- Throws liquid off its rim as spray, under the arm of a crop-spraying drone.
- Spindle: 6 mm, with two flats 5 mm apart. The disc is clamped over a length of 8 mm, between a 12 mm washer above and an M5 nut below.
- Liquid falls onto it from a 6 mm outlet, 15 mm from the axis. The outlet's underside is 11 mm above the nut's face.
- Flow: up to 7 L/min.
- Speed: up to 16,000 rpm; the motor gives 0.15 N m without a time limit.
- Pesticides, liquid fertiliser, some grit; cleaned by hand.
- 2,400 a year.

Liquid must reach the rim evenly and at the rim's speed, or the drops come out uneven. The middle is therefore a flat well, from the hub out to 21.5 mm, where the stream lands at 15 mm and spreads. From there 24 vanes carry it outward to just short of the edge.

At 82 mm diameter the rim does 69 m/s at full speed. The stress at the bore is about 0.84 x 1,410 x 1,675² x 0.041² = 5.6 MPa, little for acetal, which also resists the chemicals and moulds accurately enough to run true. The floor thins from 2.5 to 1.5 mm at the rim.

A disc this size takes the motor's 0.15 N m at about 7,300 rpm when 7 L/min flows, so top speed belongs to lower flows. The hub is 8 mm high and 12 mm across, and its two flats drive the disc, so nothing depends on the nut's friction. It is moulded flat side down.

CAD program (CadQuery, mm):

```python
"""Disc."""

import cadquery as cq

DISC_D = 82
DISC_SHAFT = 6
DISC_FLAT = 2.5

DISC_HUB = 8

r = DISC_D / 2
disc = (
    cq.Workplane("XZ")
    .polyline([(0, 0), (r, 0), (r - 0.1, 1.5), (22, 2.5), (6.2, 2.5), (6, DISC_HUB), (0, DISC_HUB)])
    .close()
    .revolve(360, (0, 0), (0, 1))
)
ribs = (
    cq.Workplane("XY", origin=(0, 0, 1))
    .polarArray(30.5, 0, 360, 24)
    .rect(18, 1.4)
    .extrude(3.5, taper=2)
)
bore = (
    cq.Workplane("XY")
    .circle(DISC_SHAFT / 2 + 0.05)
    .extrude(DISC_HUB)
    .intersect(cq.Workplane("XY").rect(2 * DISC_FLAT + 0.1, 8).extrude(DISC_HUB))
)

result = disc.union(ribs).cut(bore)
```
